- Full-size spoon for a folding pocket set. Folded, its bowl lies over the outside of the handle.
- Datum, folded: pivot, a 2.5 mm rivet, at the floor of the spoon's 1.6 mm layer; y toward the tail, x toward the spine, z outward. It opens 180° by the belly.
- A cover closes the layer, its outside at z = 3.8. Beside the gap for the neck it is raised, with its underside at z = 2.3. Rivet heads, 3.6 mm across, rise to z = 4.3 at (17.3, 58) and (0, 94).
- The cover's belly edge is at x = 2.3 from y = 25.7 to 30.5. The neck leaves there and stops against it. The gap's front edge slopes from (2.3, 25.7) to (-9.7, 22.8).
- A spring pad presses at x = 3.7, y = -4.5 to 4.5, and can lift 2 mm. Its end at y = -4.5 is the open stop.
- Folded, stay below z = 20 and within 46 mm of width.
- Hold at least 7 ml; reach 70 mm past y = -7; take 10 N in the middle of the bowl.
- Hot food, washing up. Yearly need: 100,000.

The bowl can't fit in the layer, so the spoon is a flat shank, a steep ramp and a bowl, all pressed from one 1.5 mm sheet of 420 stainless. It is blanked with spare edge, pressed, trimmed, hardened to 48 HRC and polished. Trimming after the press gives a clean rim.

The neck climbs at 55° through the gap in the cover's edge. The bowl folds with its hollow toward the handle, and its level rim stays about 2 mm above the rivet heads. It is about 64 x 40 mm and 9 mm deep, which holds some 8 ml, and has no undercut, so it leaves the press tool freely. Its crown lies at z = 17.

The neck is 6.6 mm wide at its narrowest. With 10 N in the bowl, 37 mm away, it sees at most 370 / (6.6 x 1.5² / 6) = 150 MPa.

The tang has flats 3.7 mm from the pivot, corners rounded to 1.5 mm and a shoulder that meets the spring's end. The bowl's centre line leans 4.8°, which brings it over the handle when folded.

CAD program (FreeCAD, mm):

```python
"""Spoon."""

import FreeCAD as App
import Part
from FreeCAD import Vector
from math import cos, radians, sin, tan

TOOL_T = 1.5
PIVOT = (0, 0)
HOLE_D = 2.6
FLAT, HEEL, SHOULDER, BACK, CAM_R = 3.7, 5, 4.5, 7.3, 1.5
STOP_PLAY = 0.08  # between a shoulder and the spring's tip, so that the pad seats first
TRIM_PLAY = 0.1  # added to it, as the spoon's rim is trimmed after pressing
SWING = 180
CRANK_R = 2.5
SPOON_X, SPOON_LEAN = -4.3, 4.8  # the bowl's centre line
SPOON_SHANK = [(FLAT, 9, 10)]
SPOON_SIDE, SPOON_TIP = [(3.1, 32.5, 5), (36.5, 61.5, 37)], (0, 100.1, 11)
SPOON_CRANK, SPOON_SLOPE = 26.6, 55
BOWL_Y, BOWL_Z = 64, 15.5  # its crown; 9 deep under a level rim, it holds 8 ml
BOWL_ALONG, BOWL_ACROSS, BOWL_FLANK = 52, 27, 23.5  # radii at the crown, and the slope toward neck and tip


def outline(corners):
    """A closed wire from corners, each rounded to its radius."""
    points = [Vector(x, y, 0) for x, y, _ in corners]
    edges, ends = [], []
    for i, (x, y, r) in enumerate(corners):
        corner = points[i]
        back = (points[i - 1] - corner).normalize()
        ahead = (points[(i + 1) % len(points)] - corner).normalize()
        half = back.getAngle(ahead) / 2
        start = corner + back * (r / tan(half))
        end = corner + ahead * (r / tan(half))
        if ends:
            edges.append(Part.makeLine(ends[-1], start))
        if r:
            middle = corner + (back + ahead).normalize() * (r / sin(half) - r)
            edges.append(Part.Arc(start, middle, end).toShape())
        ends += [start, end]
    edges.append(Part.makeLine(ends[-1], ends[0]))
    return Part.Wire(edges)


def turned(corners, angle, to=PIVOT):
    c, s = cos(radians(angle)), sin(radians(angle))
    return [(x * c - y * s + to[0], x * s + y * c + to[1], r) for x, y, r in corners]


def symmetric(side, between=()):
    return side + list(between) + [(-x, y, r) for x, y, r in reversed(side)]


def tang(swing=SWING, flat=FLAT, heel=HEEL, shoulder=SHOULDER, back=BACK, cam=CAM_R):
    """A tool's root: stop shoulder, the flat that the spring holds open, cam, and the flat that it holds shut."""
    stop = -shoulder - STOP_PLAY
    return turned([(back, stop, 0.8), (flat, stop, 0.3), (flat, heel, cam)], -swing) + [(flat, -heel, cam)]


def bowl(skin):
    """An arc between two straight flanks, turned about the bowl's length: it meets the egg-shaped rim at one level."""
    hub, run = BOWL_Z - BOWL_ACROSS, 45
    apex = BOWL_ACROSS - BOWL_ALONG + (BOWL_ALONG + skin) / cos(radians(BOWL_FLANK))  # above the hub
    end = [(run, 0, 0), (run, apex - run * tan(radians(BOWL_FLANK)), 0)]
    side = Part.Face(outline(symmetric(end, [(0, apex, BOWL_ALONG + skin)])))
    cap = side.revolve(Vector(0, 0, 0), Vector(1, 0, 0), 180)
    cap = cap.rotated(Vector(0, 0, 0), Vector(0, 0, 1), 90).translated(Vector(0, BOWL_Y, hub))
    above = Part.makeBox(200, 200, 100, Vector(-100, BOWL_Y - 100, -8))
    return cap.common(above)


def crank(skin):
    """The hollow bend between shank and ramp, a little wider than the neck."""
    slope, level = radians(SPOON_SLOPE), CRANK_R + TOOL_T  # the bend's axis lies at this level
    start, r = SPOON_CRANK - level * tan(slope / 2), level - skin
    end = start + r * sin(slope)
    first = Vector(-6, start, skin)
    middle = Vector(-6, start + r * sin(slope / 2), level - r * cos(slope / 2))
    last = Vector(-6, end, level - r * cos(slope))
    bend = Part.Arc(first, middle, last).toShape()
    rest = Part.makePolygon([last, Vector(-6, end, -5), Vector(-6, start, -5), first])
    return Part.Face(Part.Wire([bend, rest])).extrude(Vector(12, 0, 0))


def spoon_form(skin):
    """The flat shank and a ramp that blends into the bowl."""
    ramp = Part.makeBox(200, 200, 100, Vector(-100, -100, skin))
    ramp = ramp.rotated(Vector(0, 0, 0), Vector(1, 0, 0), SPOON_SLOPE).translated(Vector(0, SPOON_CRANK, 0))
    block = Part.makeBox(80, 130, 10 + skin, Vector(-40, -15, -10))
    form = bowl(skin).cut(ramp)
    near = Vector(0, SPOON_CRANK, 10)
    edge = min(form.Edges, key=lambda e: (e.CenterOfMass - near).Length)
    form = form.makeFillet(CRANK_R + skin, [edge]).fuse(block).fuse(crank(skin))
    return form.rotated(Vector(0, 0, 0), Vector(0, 0, 1), -SPOON_LEAN).translated(Vector(SPOON_X, 0, 0))


def spoon_outline():
    rim = turned(symmetric(SPOON_SIDE, [SPOON_TIP]), -SPOON_LEAN, (SPOON_X, 0))
    return outline(tang(shoulder=SHOULDER + TRIM_PLAY) + SPOON_SHANK + rim)


plan = Part.Face(spoon_outline()).translated(Vector(0, 0, -20)).extrude(Vector(0, 0, 40))
hole = Part.makeCylinder(HOLE_D / 2, 40, Vector(*PIVOT, -20))

result = spoon_form(TOOL_T).cut(spoon_form(0)).common(plan).cut(hole).removeSplitter()
Part.show(result)
```
